Please design the finger grip for the lever that unlocks a folding grill cart. The lever is a flat steel strip standing upright, 22 mm wide and 2 mm thick, with its free end on top. That end is the datum. A spring hooks into the lever 18.5 mm below it and must stay clear.

The user pulls the grip sideways, square to the strip's flat face, with up to 45 N. The bare edge must not cut the fingers, and the grip must not work loose.

It sits below the grill's bowl, where it may reach about 100 °C, and it gets rain and fat. 30,000 a year, pushed on by hand.

At 100 °C with fat about, silicone is a safe choice, and its stretch can also do the fastening. The grip is a moulded cap with a pocket 14 mm deep, which ends above the spring's hook.

The pocket is 1.7 mm by 21.2 mm for a strip of 2 mm by 22 mm, so the rubber clamps it all round. The pull is square to the strip, so it doesn't draw the cap off.

The body is 8 mm thick and 28 mm wide, which puts about 3 mm of rubber over each face and edge. It rises 9 mm past the steel to give the finger more height. Four upright ribs make it 11 mm thick at the mouth and give hold when it is greasy. All sides taper from the mouth, where the mould parts, and the top edge is rounded.

CAD program (CadQuery, mm):

```python
"""Latch grip.

Z = 0 is the pocket's mouth, 14 mm below the lever's free end, and Z points up.
LEVER_TOP and GRIP_Z are the heights of that end and of the mouth above the ground.
"""

import cadquery as cq

SHEET = 2
LEVER_W = 22
LEVER_TOP = 741
GRIP_Z = 727

profile = cq.Sketch().rect(8, LEVER_W + 6).vertices().fillet(2.5)
grip = (
    cq.Workplane("XY")
    .placeSketch(profile)
    .extrude(23, taper=2.5)
    .faces(">Z")
    .edges()
    .fillet(1.2)
)

ribs = cq.Workplane("XY").rarray(1, 5, 1, 4).rect(11, 2.6).extrude(20, taper=1.5)
slot = cq.Workplane("XY").rect(SHEET - 0.3, LEVER_W - 0.8).extrude(LEVER_TOP - GRIP_Z)

result = grip.union(ribs).cut(slot)
```
